A robot's cables rise through the middle of an oil-filled gear room, and this part keeps the two apart. Take the lower face of the gear unit as zero, heights upward.

It is held in the turret casting above, in a 60 mm bore from 144 to 163; the casting has a flat face at 144, in a pocket 70 mm across. From there it hangs free through the gear unit, whose hollow shaft is 62 mm in bore, down to near zero. A 60 x 75 x 8 lip seal, fixed in a gear that turns round the part at up to 1,070 rpm, runs on it from 104 to 112. Inside, a 46 mm cable bundle twists by half a turn each way. No other load. We build 150 a year.

The seal fixes the outside at 60 mm. Its lip rubs at 3.14 x 0.06 x 1,070 / 60 = 3.4 m/s, which would wear a groove in soft steel, so the tube is turned from 16MnCr5, case hardened, and ground on the seal's track and on its seat.

The wall is 3 mm. That leaves a 54 mm bore, 4 mm clear all round the bundle, and 1 mm between the tube and the hollow shaft.

The top 18 mm is 0.08 mm oversize and is pressed into the casting, which holds the tube and shuts off the oil without a screw or a second seal. A 66 mm collar, 3 mm thick, meets the casting's flat face and sets the depth. The tube ends at 162, 1 mm below the end of the bore, so the cables don't rub on a standing rim. Its lower end is at 2.

That end is tapered for the seal. When the gear unit is raised into place, its seal slides on over it, lip first, and a plain 0.5 mm chamfer is steep and still 59 mm across at the tip, so it could fold or cut the lip and let oil down onto the cables. A 60 mm seal wants a lead-in to about 56 mm: the last 5.5 mm taper to 56 mm, at 20° to the axis and free of burrs, which leaves 1 mm of wall at the tip. The bore's own 0.5 mm chamfer, which keeps a sharp edge off the cables, takes half of that.

The part in CadQuery (millimetres):

```python
"""Cable tube 1."""

import cadquery as cq

LEAD_IN = 0.5

AXIS_1 = (0, 0, 133)
CHAMBER_1_TOP = 276
TUBE_1_D, TUBE_1_BORE = 60, 54
PRESS = 0.08
TUBE_1_COLLAR = CHAMBER_1_TOP + 1 - AXIS_1[2]
TUBE_1_TIP_D, TUBE_1_TAPER = 56, 5.5  # the seal slides on over the lower end, lip first; free of burrs

COLLAR_R = 66 / 2
PRESS_R = (TUBE_1_D + PRESS) / 2
BORE_R = TUBE_1_BORE / 2
TOP = TUBE_1_COLLAR + 18

# (radius, z) all round, with the square outer edges chamfered
CABLE_TUBE_1 = [
    (TUBE_1_TIP_D / 2, 2),
    (TUBE_1_D / 2, 2 + TUBE_1_TAPER),
    (TUBE_1_D / 2, TUBE_1_COLLAR - 3),
    (COLLAR_R - LEAD_IN, TUBE_1_COLLAR - 3),
    (COLLAR_R, TUBE_1_COLLAR - 3 + LEAD_IN),
    (COLLAR_R, TUBE_1_COLLAR - LEAD_IN),
    (COLLAR_R - LEAD_IN, TUBE_1_COLLAR),
    (PRESS_R, TUBE_1_COLLAR),
    (PRESS_R, TOP - LEAD_IN),
    (PRESS_R - LEAD_IN, TOP),
    (BORE_R + LEAD_IN, TOP),
    (BORE_R, TOP - LEAD_IN),
    (BORE_R, 2 + LEAD_IN),
    (BORE_R + LEAD_IN, 2),
]

result = (
    cq.Workplane("XZ")
    .polyline(CABLE_TUBE_1)
    .close()
    .revolve(360, (0, 0, 0), (0, 1, 0))
)
```
